We need the bush that guides and seals the rod of an air-driven diaphragm pump where it enters an air chamber. Depths run from the flat chamber face round the bore.

- Body: 25 mm bore, mouth chamfered to 26 mm. An undercut of 26.5 mm diameter lies 20 to 26 mm deep. An equal bush enters from the far end, 72 mm away; the space between is vented.
- Rod: 18.9 mm, ground stainless steel, sliding at about 0.15 m/s.
- Seals: O-rings 19 x 2.5 on the rod, 22 x 1.5 in the bore.
- Stop: if the rod overruns, a flat steel plate on it must be stopped 7 mm above the face, with at most 9.1 kN.
- Room: 33 mm diameter above the face, beside a valve.

The chamber alternates between 8.3 bar and exhaust. Its air is filtered but not oiled, and the pump handles liquid at up to 50 °C. Fitters must be able to change the bush from the chamber side with a screwdriver. Two per pump, 6,000 a year.

The rod runs without oil, so I turn the bush from acetal, which slides dry on steel. Bore, barb and seal grooves are cut in one chucking and stay concentric.

The 7 mm head is the rod's stop. Between its inner and outer grooves 261 mm² remain, so 9.1 kN gives an average of 35 MPa, against about 65 MPa at yield. Repeated hits are to be tested.

Chamber air presses the bush home with 0.83 × π/4 × (25² − 19²) = 172 N, so the catch only has to hold it when the pressure is off. A 25.6 mm barb snaps into the undercut. Six slits let the skirt close by the 0.3 mm a side that the bore demands, and its 22 mm bore keeps the bending fingers off the rod. The barb's back slopes at 45°, so it lets go when a screwdriver levers in the groove round the head.

The rod's O-ring sits in a 23.2 mm groove and is squeezed 0.35 mm, or 14%. The outer one is squeezed 17%.

The model, in build123d:

```python
"""Rod bush. Its head bears on the body at z = 0, carries the rod seal and has a groove to prise it out by; its slit skirt snaps into the body's recess."""

from build123d import *

BODY_X = 65  # the body's clamping faces
DIAPHRAGM_SET = 2
STROKE, OVERRUN = 26, 4  # the rod's working stroke, and its room to turn round before each stop
ROD_STOP = STROKE / 2 + OVERRUN
PLAY = 0.1  # comes off each shaft, here the rod and the bush's neck
HUB_X = 36
BUSH_D = 25
RECESS_X = 16
ROD_D = 19
PLATE_T = 5
WASHER_T = DIAPHRAGM_SET
DIAPHRAGM_X = BODY_X + DIAPHRAGM_SET / 2
INNER_PLATE_X = DIAPHRAGM_X - WASHER_T / 2
ROD_X = INNER_PLATE_X - PLATE_T
BUSH_L, BUSH_HEAD_D, BUSH_HEAD_L = 24, 32, ROD_X - ROD_STOP - HUB_X
BUSH_NECK, BARB_D, SKIRT_BORE, SKIRT_L = HUB_X - RECESS_X + 0.1, 25.6, 22, 10
SLITS, SLIT_W, SLIT_L, PRY_D = 6, 3, 8.5, 29.5
ROD_GROOVE = (23.2, 3.2)
FINE_GROOVE_W, FINE_DEPTH = 2, 1.25  # for 1.5 mm O-ring cord
BUSH_OUTSIDE = [(BUSH_D / 2 - 0.5, -BUSH_L), (BARB_D / 2, -BUSH_NECK - 1), (BARB_D / 2, 0), (BUSH_HEAD_D / 2, 0), (BUSH_HEAD_D / 2, BUSH_HEAD_L)]
BARB_BACK = [((BUSH_D - PLAY) / 2 + rise, z - BUSH_NECK) for rise, z in ((1, -1), (0, 0), (0, 1), (1, 2))]  # 45 degrees, so that it can be prised out
BUSH_BORE = [(SKIRT_BORE / 2, -BUSH_L), (SKIRT_BORE / 2, SKIRT_L - BUSH_L), (ROD_D / 2, SKIRT_L + 3 - BUSH_L), (ROD_D / 2, BUSH_HEAD_L)]
BUSH_GROOVES = [(-BUSH_NECK / 2, BUSH_NECK, BUSH_D - PLAY), (-5, FINE_GROOVE_W, BUSH_D - 2 * FINE_DEPTH), (BUSH_HEAD_L / 2, 2, PRY_D)]
UP = (Align.CENTER, Align.CENTER, Align.MIN)


def outline(points, radius=0, corners=()):
    """A closed outline, the listed corners rounded."""
    with BuildSketch() as sketch:
        with BuildLine():
            Polyline(points, close=True)
        make_face()
        if corners:
            fillet([sketch.vertices().sort_by_distance((*points[k], 0))[0] for k in corners], radius)
    return sketch.sketch


def turned(points, axis=Axis.Z, radius=0, corners=()):
    """A solid of revolution from (r, z) points about z, or from (x, r) points about x."""
    with BuildPart() as part:
        with BuildSketch(Plane.XZ):
            add(outline(points, radius, corners))
        revolve(axis=axis)
    return part.part


def grooved(blank, outside, grooves, holes=()):
    """A turned blank with its grooves and rings of cross holes."""
    with BuildPart() as part:
        add(blank)
        with BuildSketch(Plane.XZ):
            for z, width, root in grooves:
                with Locations((root / 2, z)):
                    Rectangle(outside, width, align=(Align.MIN, Align.CENTER))
        revolve(axis=Axis.Z, mode=Mode.SUBTRACT)
        for z, d, count, first in holes:
            with Locations((0, 0, z)), PolarLocations(0, count, first):
                Cylinder(d / 2, outside, rotation=(0, 90, 0), align=UP, mode=Mode.SUBTRACT)
    return part.part


with BuildPart() as bush:
    add(grooved(turned(BUSH_OUTSIDE + BUSH_BORE[::-1]), BUSH_D, BUSH_GROOVES))
    with Locations((0, 0, BUSH_HEAD_L / 2)):
        Cylinder(ROD_GROOVE[0] / 2, ROD_GROOVE[1], mode=Mode.SUBTRACT)
    add(turned(BARB_BACK), mode=Mode.SUBTRACT)
    with Locations((0, 0, -BUSH_L)), PolarLocations(SKIRT_BORE / 2, SLITS):
        Box(SKIRT_BORE / 2, SLIT_W, SLIT_L, align=UP, mode=Mode.SUBTRACT)

result = bush.part
```
